This nut drives a machine slide as the screw inside it turns. Datum: its axis and the slide's face, z = 0, plus into the slide.

- Slide: 30 H7 through bore; four M5 screws on a 40 mm circle.
- Screw: 16 mm land, right hand, 10 mm lead. 3.5 mm balls on a 16.6 mm circle touch at 45°, in three one-turn circuits centred at z = -21, -11, -1.
- Return strip: 10.4 wide, back 12.5 from the axis, z = -28 to 6, ball ways of 2 mm radius. Its 3 mm lug, 8 wide, reaches 19.5 out, front at z = -23.5. An M3 x 8 screw, head 3 high, holds it 16 out.
- Stops: 18 mm washer at z = 9.8; 17.5 mm collar, 45° cone, rim at z = -29.55.
- M6 grease nipple.

Thrust through the balls, both ways: rated 10 kN static, 7.6 kN dynamic. The stops bear only 2 kN. 300 a year; no thread grinder.

The track must be hard, yet can't be ground after hardening. So the nut is turned from nitriding steel 31CrMoV9, its track cut to size, then nitrided and lapped. Boss, face and front band are ground; a cove at the boss's root undercuts both ground faces.

- **Body:** 50 mm across, leaving 2.5 mm outside the M5 threads.
- **Bore:** 16.8 mm, clear of the land by 0.4. Both mouths are chamfered to 18.4, which seats washer and collar and cuts back the track's thin ends.
- **Slot:** 10.5 mm wide and right through, a sliding fit for the strip. A 12 mm counterbore places the lug and sinks the screw head 0.5 below the rear face.
- **Ramps:** from 56° off the slot's middle the track opens, reaching the strip's 2 mm radius at the slot's wall. Balls unload there without a step.
- **Grease:** a 3 mm drilling feeds a flute 0.4 deep along the bore, so all three circuits are reached.

The part in CadQuery (millimetres):

```python
"""Ball nut."""

import math
import cadquery as cq

LEAD = 10
BALL_D = 3.5  # graded within 0.01 at assembly, which sets the play to nil
BALL_R = 8.3  # radius of the ball circle
LEAD_ANGLE = math.degrees(math.atan(LEAD / (2 * math.pi * BALL_R)))
ARCH_R, CONTACT = 1.85, 45  # flank radius, and degrees up the flank at which the balls touch
ARCH_OFFSET = (ARCH_R - BALL_D / 2) * math.sin(math.radians(CONTACT))  # of the flank's centre, both ways
ROOT, SHAFT_LIP, NUT_LIP = 5, 72, 80  # the flank's ends; at the static rating a ball bears up to 71 degrees
SHAFT_FLARE, NUT_FLARE = 45, 10  # straight sides above the lips; the shaft's ease the balls over the land
NUT_D, NUT_L = 50, 30
BAND_L, REAR_D = 15, 49.6  # ground band, and the relieved body behind it
BOSS_D, BOSS_L = 30, 10  # pilot 30 g6, for an H7 bore
BORE_D, MOUTH_D = 16.8, 18.4  # the mouths' chamfers cut the track's thin ends back, and seat the stops
EDGE = 0.5  # chamfers
RELIEF_R, RELIEF_AT = 1.5, (BOSS_D / 2 + 0.9, 1.3)  # a cove at the boss's root undercuts both ground faces
SLOT_W, SLOT_TOP, SLOT_CORNER = 10.5, 12.5, 1  # takes the return strip
RAMP, RAMP_FROM, RAMP_TO = 0.35, 56, 28  # between these angles from the slot's middle the track opens to the crossovers' size
SEAT_D, SEAT_X, SEAT_Z = 12, 16, -23.5  # counterbore in the rear face; its floor places the strip
KEEP_D, KEEP_CORE, KEEP_THREAD, KEEP_DEEP = 3, 2.5, 6.5, 8  # M3 for the strip's screw
HOLE_CIRCLE, HOLE_D, HOLE_CORE = 40, 5, 4.2  # M5 mounting holes
HOLES, HOLE_THREAD, HOLE_DEEP = 4, 10, 13
PORT_Z, PORT_ANGLE = -7.5, 120
PORT_D, PORT_CORE, PORT_SINK = 6, 5, 7  # M6 x 1 for DIN 71412
PORT_THREAD, PORT_DEEP, GREASE_WAY_D = 7.5, 10, 3
FLUTE_D, FLUTE_DEEP = 4, 0.4  # a flute along the bore leads the grease into each circuit
FLUTE_AT = BORE_D / 2 + FLUTE_DEEP - FLUTE_D / 2  # from the axis, towards the port
STRIP_Z = -11
NUT_TRACK_Z = STRIP_Z + LEAD / 2  # where the track passes +X
PORT_AT = cq.Location((0, 0, 0), (0, 0, 1), PORT_ANGLE) * cq.Location((NUT_D / 2, 0, PORT_Z), (0, 1, 0), 90)
SEAT_AT = cq.Location((SEAT_X, 0, SEAT_Z), (1, 0, 0), 180)
SHAFT, NUT = -1, 1  # the side of the ball circle on which a track lies


def flank(angle, side, opened=0):
    """A point on the arch, by its angle from the root: how far from the axis, and from the track's middle."""
    a, offset = math.radians(angle), ARCH_OFFSET - opened
    return BALL_R + side * (ARCH_R * math.cos(a) - offset), ARCH_R * math.sin(a) - offset


def arch(side, opened=0):
    """The track's section, square to the helix where this passes +X."""
    top, flare = (SHAFT_LIP, SHAFT_FLARE) if side == SHAFT else (NUT_LIP, NUT_FLARE)
    root, contact, lip = (flank(angle, side, opened) for angle in (ROOT, CONTACT, top))
    rim = (lip[0] - side, lip[1] + math.tan(math.radians(flare)))
    return (
        cq.Workplane("XZ")
        .transformed(rotate=(LEAD_ANGLE, 0, 0))
        .moveTo(root[0], 0)
        .lineTo(*root)
        .threePointArc(contact, lip)
        .lineTo(*rim)
        .lineTo(rim[0], 0)
        .lineTo(rim[0], -rim[1])
        .lineTo(lip[0], -lip[1])
        .threePointArc((contact[0], -contact[1]), (root[0], -root[1]))
        .close()
    )


def screwed(z, track_z):
    """The place on a track at height z."""
    return cq.Location((0, 0, z), (0, 0, 1), 360 * (z - track_z) / LEAD)


def tapped(d, thread, core, deep):
    """A blind tapped hole with the drill's 140 degree point, down from z = 0."""
    return (
        cq.Workplane("XZ")
        .polyline([(0, 0), (0, -deep - core / 2 * math.tan(math.radians(20))), (core / 2, -deep),
                   (core / 2, -thread), (d / 2, -thread), (d / 2, 0)])
        .close()
        .revolve(360, (0, 0, 0), (0, 1, 0))
        .val()
    )


def nut_turn():
    """The nut's track from one wall of the slot round to the other: ramp, loaded part, ramp."""
    start, end = LEAD * RAMP_FROM / 360, LEAD * RAMP_TO / 360
    helix = cq.Wire.makeHelix(LEAD, LEAD - 2 * start, BALL_R)
    loaded = arch(NUT).sweep(helix, isFrenet=True).val().moved(screwed(start, 0))
    ramp = cq.Solid.makeLoft(
        [arch(NUT, RAMP * i / 6).val().moved(screwed(start + (end - start) * i / 6, 0)) for i in range(7)]
    )
    far_ramp = ramp.moved(cq.Location((0, 0, LEAD), (1, 0, 0), 180))
    return cq.Workplane(obj=loaded).union(ramp).union(far_ramp)


turn = nut_turn()
hole = tapped(HOLE_D, HOLE_THREAD, HOLE_CORE, HOLE_DEEP)
port = tapped(PORT_D, PORT_THREAD, PORT_CORE, PORT_DEEP)
keep = tapped(KEEP_D, KEEP_THREAD, KEEP_CORE, KEEP_DEEP)
bore, mouth, boss, band, rear = BORE_D / 2, MOUTH_D / 2, BOSS_D / 2, NUT_D / 2, REAR_D / 2

nut = (
    cq.Workplane("XZ")
    .polyline([(mouth, BOSS_L), (bore, BOSS_L - mouth + bore), (bore, mouth - bore - NUT_L), (mouth, -NUT_L),
               (rear - EDGE, -NUT_L), (rear, EDGE - NUT_L), (rear, -BAND_L), (band, -BAND_L),
               (band, -EDGE), (band - EDGE, 0), (boss + EDGE, 0), (boss, EDGE), (boss, BOSS_L - EDGE), (boss - EDGE, BOSS_L)])
    .close()
    .revolve(360, (0, 0, 0), (0, 1, 0))
)
relief = cq.Workplane("XZ").moveTo(*RELIEF_AT).circle(RELIEF_R).revolve(360, (0, 0, 0), (0, 1, 0))
slot = (
    cq.Workplane("XY")
    .box(SLOT_TOP, SLOT_W, 2 * (NUT_L + BOSS_L), centered=(False, True, True))
    .edges("|Z")
    .fillet(SLOT_CORNER)
)
flute = (
    cq.Workplane("XY")
    .transformed(rotate=(0, 0, PORT_ANGLE))
    .moveTo(FLUTE_AT, 0)
    .circle(FLUTE_D / 2)
    .extrude(NUT_L + BOSS_L, both=True)
)
nut = nut.cut(relief).cut(slot).cut(flute)

for z in range(-NUT_L, BOSS_L + LEAD, LEAD):
    nut = nut.cut(turn.translate((0, 0, NUT_TRACK_Z + z)))

seat = cq.Workplane(cq.Plane(SEAT_AT)).circle(SEAT_D / 2).extrude(NUT_L)
nut = nut.cut(seat).cut(cq.Workplane(obj=keep.moved(SEAT_AT)))

holes = (
    cq.Workplane("XY")
    .polarArray(HOLE_CIRCLE / 2, 0, 360, HOLES)
    .eachpoint(lambda loc: hole.moved(loc))
)
nut = nut.cut(holes)

nut = (
    nut.cut(cq.Workplane(obj=port.moved(PORT_AT)))
    .copyWorkplane(cq.Workplane(cq.Plane(PORT_AT)))
    .pushPoints([(0, 0)])
    .cskHole(GREASE_WAY_D, PORT_SINK, 90, NUT_D / 2)
)

result = nut
```
